An encoder has bearings of its own and rides on the tail of a motor's shaft. Something must stop its body from turning without forcing it off the shaft's true path. Take the shaft's axis as centre and the encoder's front face as plane.

- Encoder: 42 mm across, but its front face is a boss of 32 mm, which stands 1 mm proud of the rest. In it are three M3 threads on a 26 mm circle at 90°, 210° and 330°. Its bearing, 19 mm across, must stay clear.
- Motor: two posts with M3 threads at (±34, 0), facing the encoder; their ends are machined to suit this part's thickness.
- Two more posts, 8 mm across, stand at 34 mm radius, at 50° and 130°. The chamber round it all is 102 mm across.
- The shaft's tail may run out by 0.05 mm and move along as the motor warms.
- Any turning of the body is an angle error, so stiffness against turning comes first.
- Across the shaft, at most 100 N a millimetre.
- 10,000 a year, at up to 100 °C.

The arm must be stiff in one direction and soft in the others, which suits thin leaf links cut from a single sheet. It is stamped from 0.4 mm stainless spring steel 301, with no joints to wear or play.

A 32 mm hub screws to the encoder and hangs on two parallel links along x, in a frame. That frame hangs on two links along y from the ears at the posts. Each pair lets the hub move sideways in one direction, but together they resist turning.

All links are 16 mm long and 1.2 mm wide. A pair gives 2 × 12 × 190,000 × 0.0576 / 16³ = 64 N/mm, or about 55 with the give at their roots, so 0.05 mm of runout loads the encoder's bearings with about 3 N. Along the shaft the thin sheet bends more easily still.

The hub's 19 mm hole frees the bearing. The frame's round top, 28 mm in radius, passes the two other posts with 2 mm to spare.

The part in build123d (millimetres):

```python
"""Torque arm. Two crossed spring parallelograms: 1,000 N m a radian against turning, but only 55 N a mm across the shaft, and softer still along it. z = 0 lies on the motor's posts; the encoder's front face is at z = 0.4."""

import math
from build123d import *

def on_circle(d, *angles):
    return [(d / 2 * math.cos(math.radians(a)), d / 2 * math.sin(math.radians(a))) for a in angles]


CLEAR = {3: 3.4, 4: 4.5, 5: 5.5, 6: 7}  # clearance holes of ISO 273; coarse for M6
ARM_SPAN = 68
ARM_SCREWS = [(ARM_SPAN / 2, 0), (-ARM_SPAN / 2, 0)]
ARM_T, ARM_HOLE, ARM_HUB_D, ARM_D, ARM_EAR, ARM_SLIT, ARM_CORNER = 0.4, 19, 32, 56, 8, 1.5, 0.6
LINK_W, LINK_L, LINK_SPAN, LINK_FROM, LINK_ROOT = 1.2, 16, 36.4, -3, 5
ENCODER_PCD = 26
ENCODER_SCREWS = on_circle(ENCODER_PCD, 90, 210, 330)


def torque_arm_outline():
    with BuildSketch() as sketch:
        # frame, with a window for the hub and its links
        Circle(ARM_D / 2)
        Rectangle(ARM_D, ARM_D / 2, align=(Align.CENTER, Align.MAX))
        with Locations((0, -ARM_D / 2)):
            Rectangle(ARM_SPAN - ARM_EAR + 2 * LINK_W, (ARM_D - ARM_EAR) / 2 - LINK_L, align=(Align.CENTER, Align.MIN))
        Circle(ARM_HUB_D / 2 + ARM_SLIT, mode=Mode.SUBTRACT)
        with Locations((LINK_FROM + LINK_L, 0)):
            Rectangle(LINK_L + LINK_ROOT + ARM_SLIT, LINK_SPAN + LINK_W + 2 * ARM_SLIT, align=(Align.MAX, Align.CENTER), mode=Mode.SUBTRACT)
        # hub, on two links along x
        Circle(ARM_HUB_D / 2)
        with Locations((LINK_FROM, 0)):
            Rectangle(LINK_ROOT, LINK_SPAN + LINK_W, align=(Align.MAX, Align.CENTER))
            with GridLocations(0, LINK_SPAN, 1, 2):
                Rectangle(LINK_L, LINK_W, align=(Align.MIN, Align.CENTER))
        # ears, on two links along y
        with GridLocations(ARM_SPAN - ARM_EAR + LINK_W, 0, 2, 1):
            Rectangle(LINK_W, LINK_L + ARM_EAR / 2, align=(Align.CENTER, Align.MAX))
        with Locations(*ARM_SCREWS):
            Rectangle(ARM_EAR, ARM_EAR)
        fillet([v for v in sketch.vertices() if abs(v.Y) > 0.01], ARM_CORNER)
    return sketch.sketch


with BuildPart() as arm:
    extrude(torque_arm_outline(), ARM_T)
    Hole(ARM_HOLE / 2)
    with Locations(*ARM_SCREWS, *ENCODER_SCREWS):
        Hole(CLEAR[3] / 2)

result = arm.part
```
